Please design the pin on which a delivery robot's rear caster beam rolls from side to side. It lies lengthwise and slides in from behind.

Distances run rearward from the rear bulkhead's inner face:
- Two fixed seats, 20 mm bore: from -1.9 to 20 mm, and from 45 to 66.9 mm. Each has an M6 set screw from the same side, at 12 and 53 mm.
- The beam turns on two lined 20 mm bushes between 68.5 and 111.5 mm.
- A cap with a recess 20.5 mm wide and 1 mm deep closes the end. It is drawn on by an M6 screw, and its rim must stand at 113.1 mm.

The trailing casters push up with 1.95 kN at 130 mm, shock included. At a slow step they push up with 0.65 kN and pull rearward with 0.9 kN, 80 mm below the pin. The beam swings 8° each way, indoors. 200 a year.

Bending at the mouth of the outer seat settles the material. The shock case gives 1.95 kN x 63 mm = 123 N m; the step gives 41 + 72 = 113 N m. On a 20 mm pin the larger is about 158 MPa, which hardened shaft steel carries, and its ground surface suits the lined bushes.

The pin is turned, milled and ground to 19.96 mm, for a sliding fit. It is 114.1 mm long, so its end stands 1 mm inside the cap's recess and centres it. That end is tapped M6, 14 mm deep. Both ends have a 0.8 mm chamfer.

The two set screws do different jobs. At 53 mm a flat 1 mm deep stops the pin turning and keeps the screw's burr off the bore. At 12 mm a notch 6.2 mm wide and 2.5 mm deep takes the rearward pull: 900 N on 6 x 2.5 mm is 60 MPa. Friction alone isn't trusted with that.

The model, in build123d:

```python
"""Tail pin. The front set screw stands in a notch, which takes the rear casters' pull"""

from build123d import *

CASTER_X = 255
ARM_T = 10
PIN_D = 20
PIN_PLAY = 0.04
END_PLAY = 0.1
SHIM_T = 1.5
CAP_RECESS = 1
BUSH_FLANGE_T = 1.5
PIVOT_OUT = 15
THRUST = BUSH_FLANGE_T + END_PLAY + SHIM_T  # from a pivot boss to the face beside it
WALL_T = 4
TUB_X = 155
STRUT_X = 216
SEAT_COLLAR = 16
BEAM_X = CASTER_X - ARM_T / 2
PIN_L = BEAM_X + PIVOT_OUT + THRUST + CAP_RECESS - TUB_X
PIN_NOTCHES, PIN_FLATS = (WALL_T + SEAT_COLLAR / 2,), (STRUT_X - TUB_X - SEAT_COLLAR / 2,)
FLAT_W, FLAT_R, NOTCH_W, NOTCH_R, TAP_DEPTH = 10, 9, 6.2, 7.5, 14
PITCH = {3: 0.5, 4: 0.7, 5: 0.8, 6: 1, 8: 1.25, 12: 0.75, 16: 1, 20: 1, 22: 1}


def outline(plane, corners):
    """A closed outline; a corner with a third number is rounded to that radius."""
    face = Face(Wire.make_polygon([c[:2] for c in corners]))
    for x, y, *r in corners:
        if r:
            face = face.fillet_2d(r[0], [face.vertices().sort_by_distance((x, y, 0))[0]])
    return plane * (face if face.normal_at().Z > 0 else -face)


def solid(profile):
    """Half section of a turned piece without a bore."""
    return outline(Plane.XZ, [(0, profile[0][1]), *profile, (0, profile[-1][1])])


def tapped_end(z, way, d, depth):
    """Half section of a blind tapped hole that enters at height z: thread, then the drill's run-out and point."""
    core, drilled = (d - PITCH[d]) / 2, depth + 3 * PITCH[d]
    return outline(Plane.XZ, [(r, z + way * h) for r, h in ((0, 0), (d / 2, 0), (d / 2, depth), (core, depth), (core, drilled), (0, drilled + 0.6 * core))])


low = 0
high = PIN_L
flats = PIN_FLATS
tapped = ((PIN_L, -1),)
notches = PIN_NOTCHES

r = (PIN_D - PIN_PLAY) / 2
with BuildPart() as part:
    revolve(solid([(r - 0.8, low), (r, low + 0.8), (r, high - 0.8), (r - 0.8, high)]))
    for z, way in tapped:
        revolve(tapped_end(z, way, 6, TAP_DEPTH), mode=Mode.SUBTRACT)
    for places, wide, floor in ((flats, FLAT_W, FLAT_R), (notches, NOTCH_W, NOTCH_R)):
        for z in places:
            with Locations((0, floor + PIN_D / 2, z)):
                Box(PIN_D, PIN_D, wide, mode=Mode.SUBTRACT)

result = part.part
```
